A force-feedback arm of 4.8 kg hangs from this part and swings about a yaw axis, the datum, with 13 N at up to 345 mm from it. The arm's 15 mm spindle runs in two 6902 bearings, 3 mm apart. A cap on top of the part keeps them in, with three M3 screws on a 38 mm circle round the axis. A motor (40 mm can, 15 mm pilot, three M3 on a 22 mm circle, shaft 20 mm long) stands 106 mm behind the axis and drives, by its capstan, a rope sector whose middle lies 12 mm below the part's underside; a stop post hangs from an M5 screw at 46 mm. A hanger 197.7 mm behind the axis has three 6.6 mm holes 38 mm apart, the middle one 18 mm to the right. A cover, 122 mm wide inside and centred on that hole, takes M4 screws in its sides at −8 and 174 mm and, 84 mm apart, in its front. Two are made a year.

Bearings and motor must keep their 106 mm spacing for the rope, so one milled 6061 plate holds both, with seat and pilot cut in one set-up.

It is 19 mm thick. The bearings and their gap take 17 mm in a bore of 27.99 mm, and a 2 mm ledge stops them. The hanger's M6 threads enter the rear edge. Weight and hand give no more than about 47 × 0.198 + 13 × 0.543 = 16 N m there; about the lower edge, 9.5 mm from the screws, that is some 580 N each, well within M6.

A motor on top of 19 mm would not reach the sector with its 20 mm shaft. It therefore sits in a 42 mm pocket, on a 3.5 mm web.

Two windows save weight. The rear one leaves two 13 mm strips, which see about 9 MPa.

The model, in build123d:

```python
"""Right mount plate."""

import math
from build123d import *

PLATE_3_8 = 9.53
PLATE_1_2 = 12.7
TUBE = 38.1
CLEAR = {2: 2.4, 2.5: 2.9, 3: 3.4, 4: 4.5, 5: 5.5, 6: 6.6}  # clearance holes by thread
TAPPED = {3: 10, 4: 13, 5: 16, 6: 19}  # depth of blind tapped holes by thread
LEAD_IN = 0.3
FRONT_POST_Y = 259
GIMBAL = (267, 20, 988)
BIG = {"can": (40, 71), "pilot": (15, 1.5), "shaft": (6, 20), "screws": (3, 22, 3), "encoder": (30, 18), "gap": 5.45}
BEARINGS = {"6902": (15, 19.2, 28, 7), "688": (8, 10.6, 16, 5), "6707": (35, 37.8, 44, 5), "F695": (5, 7.6, 13, 4), "F625": (5, 8, 16, 5), "MR95": (5, 6.2, 9, 3)}
PRESS = 0.01
SEATS = {number: sizes[2] - PRESS for number, sizes in BEARINGS.items()}
CAPSTAN_CENTRE = 106
STOP_RADIUS = 46
MOUNT_PLATE, MOUNT_WEB, MOUNT_LEDGE, MOUNT_SCREWS = 19, 3.5, 2, 38
MOUNT_WIDTH = 122
MOUNT_OFFSET = 18
MOUNT_FRONT = -25
MOUNT_WINDOWS = (((48, 42), (38, 86)), ((MOUNT_OFFSET, 150), (96, 32)))  # middle and size
MOUNT_FLANK_SCREWS = (-8, 174)
MOUNT_FACE_SCREWS = 84
CAP_BOLTS = 38
CAP_BORE = 25
HANGER_Y = FRONT_POST_Y - TUBE / 2 - PLATE_3_8 - PLATE_1_2
MOUNT_REACH = HANGER_Y - GIMBAL[1]
LOW = (Align.CENTER, Align.CENTER, Align.MIN)
X, Y, Z = Vector(1, 0, 0), Vector(0, 1, 0), Vector(0, 0, 1)


def polar(radius, angle, centre=(0, 0)):
    return centre[0] + radius * math.cos(math.radians(angle)), centre[1] + radius * math.sin(math.radians(angle))


def circle_of(diameter, count, start=0, centre=(0, 0)):
    return [polar(diameter / 2, start + 360 * k / count, centre) for k in range(count)]


def at(origin, z=Z, x=None):
    """The place of a piece whose own z and x axes point these ways."""
    return Plane(origin=Vector(origin), z_dir=z, x_dir=x if x is not None else Y if abs(Vector(z).X) > 0.9 else X if abs(Vector(z).X) < 1e-9 else Vector(z).cross(X)).location


def holes(points, diameter, depth, way=-Z, lead_in=0):
    """Holes that enter at the points and run along the way."""
    with Locations(*[at(p, way) for p in points]):
        Cylinder(diameter / 2, depth, align=LOW, mode=Mode.SUBTRACT)
        if lead_in:
            Cone(diameter / 2 + lead_in, diameter / 2, lead_in, align=LOW, mode=Mode.SUBTRACT)


def through(points, diameter, top, depth=None, lead_in=0):
    """Holes down from a plate's top face, right through unless a depth is given."""
    holes([(*p, top) for p in points], diameter, depth or top, lead_in=lead_in)


def motor_face(motor, centre, top, start=0):
    """Pilot bore and screw holes for a motor."""
    thread, circle, count = motor["screws"]
    through([centre], motor["pilot"][0], top)
    through(circle_of(circle, count, start, centre), CLEAR[thread], top)


YAW_MOTOR, YAW_STOP = (0, CAPSTAN_CENTRE), (0, STOP_RADIUS)
side = 1

middle = side * MOUNT_OFFSET
with BuildPart() as plate:
    with BuildSketch():
        with Locations((middle, (MOUNT_FRONT + MOUNT_REACH) / 2)):
            Rectangle(MOUNT_WIDTH, MOUNT_REACH - MOUNT_FRONT)
        for (x, y), size in MOUNT_WINDOWS:
            with Locations((side * x, y)):
                RectangleRounded(*size, 12, mode=Mode.SUBTRACT)
    extrude(amount=MOUNT_PLATE)
    through([(0, 0)], CAP_BORE, MOUNT_PLATE)
    through([(0, 0)], SEATS["6902"], MOUNT_PLATE, MOUNT_PLATE - MOUNT_LEDGE, LEAD_IN)  # for both 6902 bearings
    through(circle_of(CAP_BOLTS, 3, 90), 3, MOUNT_PLATE, TAPPED[3])
    through([YAW_MOTOR], BIG["can"][0] + 2, MOUNT_PLATE, MOUNT_PLATE - MOUNT_WEB)
    motor_face(BIG, YAW_MOTOR, MOUNT_WEB, 90)
    through([YAW_STOP], CLEAR[5], MOUNT_PLATE)
    holes([(middle + k * MOUNT_SCREWS, MOUNT_REACH, MOUNT_PLATE / 2) for k in (-1, 0, 1)], 6, TAPPED[6], -Y)
    for k in (-1, 1):
        holes([(middle + k * MOUNT_WIDTH / 2, y, MOUNT_PLATE / 2) for y in MOUNT_FLANK_SCREWS], 4, TAPPED[4], -k * X)
        holes([(middle + k * MOUNT_FACE_SCREWS / 2, MOUNT_FRONT, MOUNT_PLATE / 2)], 4, TAPPED[4], Y)

result = plate.part
```
